Two of these hinge leaves carry the door of a battery box on a robot that is hosed down, 68 mm apart on an upright axis. Measured from the box's mouth and its outer wall, the 4 mm hinge pin stands 18 mm beyond the mouth and 8.5 mm out from the wall; the wall has two M4 threads for each leaf, 8 and 22 mm behind the mouth, and the door's knuckles leave a gap of 16 mm for the leaf, with radii of 5.5 mm in its inner corners, where the knuckles meet the door's edge. The door weighs about 0.8 kg with its centre 151 mm from the pin, so each leaf takes some 17 N sideways as well as the weight, and the door opens by 94 degrees. We need 200 a year.

With only 17 N on each leaf, the pin's place decides the shape. I mill it from 6061-T6 as one profile, 15 mm wide, which leaves 0.5 mm on each side between the flat faces of the door's knuckles. But the radii in the gap's corners start 3 mm from the pin's axis and the eye reaches out to 5 mm, so square edges would clear them by only 0.12 mm. The door's weight alone would take that up, so its radii would ride on those edges and the door might bind. That is why both faces have a chamfer of 2 mm round their whole outline. The face round the pin is 1 mm wide and ends where the radii start, so the door sinks the full 0.5 mm and rests flat on it.

The leaf lies flat on the wall, 5.5 mm thick and 29 long, with two 4.5 mm holes for the M4 screws. The chamfers leave 11 mm of its width flat, on the wall and under the screws' heads. Beyond the mouth a neck leans outward to a 10 mm eye round the pin. The lean keeps it off the door's edge, which lies flush with the wall. Hollow corners have a radius of 3.5 mm, so an ordinary end mill can follow the whole outline.

The eye is bored to 4.05 mm. The pin is held in the door and turns here, with about 3 mm of metal round it between the chamfers.

The part in build123d (millimetres):

```python
"""Door hinge. A leaf on the box's front wall; the door's knuckles lie either side of it.
x = 0 is the box's middle and z = 0 its back, so the mouth lies at z = 104 and the wall's outer face at x = -142.5. y runs along the pin, from the leaf's middle."""

from build123d import *

X, Y, Z = Vector(1, 0, 0), Vector(0, 1, 0), Vector(0, 0, 1)


def grid(us, vs):
    return [(u, v) for u in us for v in vs]


CLEAR = {2: 2.4, 3: 3.4, 4: 4.5, 5: 5.5, 6: 6.6, 8: 9}
SLIP = 0.05
BOX_L = 285
BOX_D = 104
BOX_HINGE = (-151, 122)
HINGE_BOLTS = (82, 96)


def discs(d, points=((0, 0),)):
    with BuildSketch() as s, Locations(*points):
        Circle(d / 2)
    return s.sketch


def poly(points, r=0):
    clockwise = sum(a[0] * b[1] - a[1] * b[0] for a, b in zip(points, [*points[1:], points[0]])) < 0
    with BuildSketch() as s:
        Polygon(*(points[::-1] if clockwise else points), align=None)
        if r:
            fillet(s.vertices(), r)
    return s.sketch


def blend(sketch, hollow=0, proud=0):
    """Rounds a sketch's sharp hollow corners, and its sharp proud ones."""
    faces = []
    for face in sketch.faces():
        for radius, is_proud in ((hollow, False), (proud, True)):
            sharp = []
            for corner in face.vertices() if radius else ():
                at = Vector(corner)
                ways = [e.tangent_at(t) * (1 - 2 * t) for e in face.edges() for t in (0, 1) if (e.position_at(t) - at).length < 1e-5]
                if (between := ways[0] + ways[1]).length > 0.02 and face.is_inside(at + between.normalized() * 0.05) == is_proud:
                    sharp.append(corner)
            face = face.fillet_2d(radius, sharp) if sharp else face
        faces.append(face)
    return Sketch(faces)


def pad(sketch, a, b, axis=Z, mode=Mode.ADD):
    """Extrudes from a to b along an axis. Sketches lie in (y, z) for X, (x, z) for Y and (x, y) for Z."""
    plane = Plane.YZ if axis.X else Plane.XZ if axis.Y else Plane.XY
    sketches = sketch if isinstance(sketch, list) else [sketch]
    extrude([Pos(axis * min(a, b)) * (plane * f) for s in sketches for f in s.faces()], abs(b - a), dir=axis, mode=mode)


def cut(sketch, a, b, axis=Z):
    pad(sketch, a, b, axis, Mode.SUBTRACT)


def on_x(x, points):
    return [(x, y, z) for y, z in points]


def facing(at, out):
    """The place at a point whose z looks along out; its x stays the frame's x, or is the frame's y where out lies along x."""
    return Location(Plane(at, x_dir=Y if abs(out.X) > 0.99 else X - out * out.X, z_dir=out))


def drilled(d, points, out, depth):
    with Locations(*(facing(p, out) for p in points)):
        Cylinder(d / 2, depth, align=(Align.CENTER, Align.CENTER, Align.MAX), mode=Mode.SUBTRACT)


x, z = BOX_HINGE
with BuildPart() as p:
    pad(blend(discs(10, [(x, z)]) + poly([(x - 3, z), (x + 3, BOX_D), (x + 3, BOX_D - 29), (-BOX_L / 2, BOX_D - 29), (-BOX_L / 2, BOX_D), (x + 3, z)]), 3.5), -7.5, 7.5, Y)
    chamfer([e for k in (0, -1) for e in p.faces().sort_by(Axis.Y)[k].outer_wire().edges()], 2)  # clears the radii where the door's knuckles meet its edge
    cut(discs(4 + SLIP, [(x, z)]), -10, 10, Y)
    drilled(CLEAR[4], on_x(x + 3, grid((0,), HINGE_BOLTS)), -X, 6)

result = p.part
```
